When a gripper's jaws are open, an 8 mm inductive switch has to see a target under one jaw. Design that target.

Measure x from the gripper's axis with the jaw open, y from the jaw's middle, z up from its underside. The switch stands at x = 56, y = 0, with its face at z = −0.55. The body it is mounted in comes up to z = −0.05.

The target slides along x in a channel under the jaw. The channel has a roof at z = 6.7 and 5 mm round sides centred at y = ±6.7, z = 4.2, and is open below over a width of 13.4 mm. An M3 spindle along the centre at y = +6.7, on the left as one looks outward from the axis, moves it from outside. Its inner end must be adjustable from x = 52.5 to 62. An M3 screw at x = 65.5 then clamps it from the other side and must bear on it at every setting.

There is no load beyond clamping. Greasy, with some coolant. One per gripper, 400 a year.

An inductive switch responds best to plain steel, and the part is small with a thread in it, so I mill it from free-cutting 11SMnPb30 and blacken it.

Its section is a flat bar with round edges, 4.8 mm thick, 0.1 mm clear of the channel all round. Length follows from the clamp: with the inner end at 52.5 mm, 14 mm of block reaches to 66.5 and still lies under the screw at 65.5.

Only a tongue at the inner end, 8 mm wide and 5 mm long, comes down to z = 0.2. That puts it 0.75 mm from the switch, while the rest stays higher, so the signal changes over a short travel. The spindle's hole is threaded M3 for 7 mm at the outer end and opened to 3.2 mm for the rest.

The part in FreeCAD (millimetres):

```python
"""Switching block open. Its tongue is at the inner end, over the switch when the jaws are open.

Here z runs outward from the block's inner end, along the brief's x; x is the brief's y, and y is up from the brief's z = 4.2.
"""

from math import radians, sqrt, tan

import FreeCAD as App
import Part
from FreeCAD import Vector

CARBIDE_POINT = 140
EDGE = 0.5  # how much wider the thread's mouth is than the thread
LOBE_D, LOBE_Y, LOBE_Z = 5, 6.7, 4.2
BLOCK_L, BLOCK_PLAY, BLOCK_THREAD_L, BLOCK_HOLE_D = 14, 0.1, 7, 3.2
TONGUE_L, TONGUE_W, TONGUE_R, TONGUE_Z = 5, 8, 1.5, 0.2  # the switch's target
SPINDLE_THREAD = 3


def turned(profile):
    """A solid of revolution about z from its (radius, z) corners."""
    points = [Vector(r, 0, z) for r, z in profile]
    face = Part.Face(Part.makePolygon(points + points[:1]))
    return face.revolve(Vector(0, 0, 0), Vector(0, 0, 1), 360)


def point_length(d, point):
    return d / 2 * tan(radians(90 - point / 2))


def line(a, b):
    return Part.LineSegment(Vector(*a), Vector(*b)).toShape()


def arc(a, b, c):
    return Part.Arc(Vector(*a), Vector(*b), Vector(*c)).toShape()


def block_section(tongue):
    """A switching block, seen along its spindle: x across the jaw, y up from the lobes' centres."""
    r = LOBE_D / 2 - BLOCK_PLAY
    if tongue:
        w = TONGUE_W / 2
        bottom = TONGUE_Z - LOBE_Z
        x, y = w + TONGUE_R, -r - TONGUE_R  # centre of the fillet beside the tongue
        m = TONGUE_R / sqrt(2)
        edges = [
            line((-LOBE_Y, -r), (-x, -r)),
            arc((-x, -r), (-x + m, y + m), (-w, y)),
            line((-w, y), (-w, bottom)),
            line((-w, bottom), (w, bottom)),
            line((w, bottom), (w, y)),
            arc((w, y), (x - m, y + m), (x, -r)),
            line((x, -r), (LOBE_Y, -r)),
        ]
    else:
        edges = [line((-LOBE_Y, -r), (LOBE_Y, -r))]
    edges += [
        arc((LOBE_Y, -r), (LOBE_Y + r, 0), (LOBE_Y, r)),
        line((LOBE_Y, r), (-LOBE_Y, r)),
        arc((-LOBE_Y, r), (-LOBE_Y - r, 0), (-LOBE_Y, -r)),
    ]
    return Part.Face(Part.Wire(edges))


block = block_section(False).extrude(Vector(0, 0, BLOCK_L))
block = block.fuse(block_section(True).extrude(Vector(0, 0, TONGUE_L))).removeSplitter()

# The plain hole from the inner end runs into the spindle's thread, with the drill's point between them
hole_l = BLOCK_L - BLOCK_THREAD_L
shoulder = point_length(BLOCK_HOLE_D, CARBIDE_POINT) - point_length(SPINDLE_THREAD, CARBIDE_POINT)
hole = turned([
    (0, 0),
    (BLOCK_HOLE_D / 2, 0),
    (BLOCK_HOLE_D / 2, hole_l),
    (SPINDLE_THREAD / 2, hole_l + shoulder),
    (SPINDLE_THREAD / 2, BLOCK_L - EDGE / 2),
    ((SPINDLE_THREAD + EDGE) / 2, BLOCK_L),
    (0, BLOCK_L),
])
block = block.cut(hole.translated(Vector(LOBE_Y, 0, 0)))

result = block
Part.show(result)
```
